Walkway panels beside a cutting machine have their tread surface 920 mm above the floor, and each panel needs two supports like this one. The panel is 780 wide and butts against its neighbours; under its 5 mm tread plate run two joists 80 high, each bearing on a strip from 330 to 380 mm either side of the panel's middle. A person of 130 kg may stand right over one joist, half a panel adds about 450 N, leads lie on the floor underneath, and the yearly need is 520 in a dusty hall.

Tread plate and joists take 85 mm, so the support is 835 mm high. I cut it in one piece from 10 mm S235 as a portal, then paint it. A frame of welded tube would need three pieces and two joints for each one, and there are 520 a year.

It is 760 mm wide, which leaves 10 mm to the panel's edge on each side. The legs are 90 mm wide and stand directly under the joists, so the load goes straight down and the 100 mm crossbar mainly holds the legs apart. Slanted inner corners stiffen the portal sideways. Between the legs, 580 mm stay open for the leads.

The weak direction is across the plate. One leg carries about 1.5 kN, and as a free-standing strut it would buckle at pi2EI/4L2 = 5.6 kN. The joists, welded on top, steady it further.

The part in CadQuery (millimetres):

```python
"""Deck trestle."""

import cadquery as cq


def flip_x(points): return [(-a, b) for a, b in points]


def both_sides(half): return [*half, *flip_x(half)[::-1]]


DECK_Z = 920
TREAD_T = 5
PANEL_W = 780
JOIST = (50, 80, 4)
TRESTLE_T = 10

w = PANEL_W - 20
h = DECK_Z

z = h - TREAD_T - JOIST[1]

result = (
    cq.Workplane("XZ")
    .polyline(both_sides([(w / 2 - 160, z - 100), (w / 2 - 90, z - 170), (w / 2 - 90, 0), (w / 2, 0), (w / 2, z)]))
    .close()
    .extrude(TRESTLE_T / 2, both=True)
)
```
